A front suspension arm has a rear leg: a bar that is screwed to the arm and can be taken off. This part, welded to the arm, is what the bar is screwed to.

Datum: the ball joint at the bar's rear end; distances forward, up and outboard.
- The bar lies along the line forward from the ball. Its outboard face is 12 out, its height runs from -12 to +24, and it ends 257 forward.
- Two M10 screws with 16 mm heads enter it from outboard, 187 and 241 forward, 14 up.
- The arm is a 10 mm plate at the ball's height. Its straight edge runs from 173 to 273 forward and will be cut to meet this part's outer face.
- Kerb load at the ball: 425 N sideways, 770 N along the bar.
- Road dirt and water. 200 a year.

The sideways load works on a long lever. With the screws 54 mm apart, the rear one sees 425 x 241/54 = 1900 N along its axis. That bends the plate between the screw, 14 mm up, and the arm's top face, 5 mm up. In 6 mm plate, spread over about 34 mm, it comes to some 85 MPa, which S355 takes easily.

The plate is 106 x 42 mm. Lengthwise it covers the arm's whole straight edge and stands 6 mm past its rear end, so the weld has somewhere to go. In height it covers the bar's side face with a little to spare. The screw heads just clear the arm, by 1 mm. That leaves no room for a fillet weld on top: one of 4 mm would reach 9 up, 3 mm into the heads. So the arm's designer is asked for a 5 mm bevel at 45 degrees along the top of the arm's straight edge, all 100 mm of it, to be filled with weld and ground flush under the heads before coating; the fillet goes underneath, where the plate stands 9 mm below the arm. The bevel is all in the arm, and this plate's outer face stays flat.

Two 11 mm clearance holes and 5 mm corner radii are all the detail it needs, so it is cut by laser in one go, welded on and powder coated with the arm.

The model, in OpenSCAD:

```openscad
// Strut plate. From the ball, x runs to the rear and y up; z = 0 is the plate's middle plane, 15 outboard of the ball.

$fn = 96;

eps = 0.01;

BOX_FROM = -27;
CLEVIS_REACH = 24;
STRUT_X = BOX_FROM - CLEVIS_REACH;
STRUT_SCREW_X = [-292, -238];
STRUT_SCREW_UP = 14;
STRUT_FROM = -308;
STRUT_PLATE_T = 6;
CLEAR_10 = 11;
STRUT_PLATE_X = [STRUT_FROM - 16, STRUT_SCREW_X[1] + 20];
STRUT_PLATE_H = 42;
CORNER_R = 5;

module rounded_rectangle(size, r) {
    offset(r = r)
        square([size[0] - 2 * r, size[1] - 2 * r], center = true);
}

module strut_plate() {
    difference() {
        translate([(STRUT_PLATE_X[0] + STRUT_PLATE_X[1]) / 2 - STRUT_X, 7, 0])
            linear_extrude(height = STRUT_PLATE_T, center = true)
                rounded_rectangle([STRUT_PLATE_X[1] - STRUT_PLATE_X[0], STRUT_PLATE_H], CORNER_R);
        for (x = STRUT_SCREW_X)
            translate([x - STRUT_X, STRUT_SCREW_UP, 0])
                cylinder(h = STRUT_PLATE_T + 2 * eps, d = CLEAR_10, center = true);
    }
}

strut_plate();
```
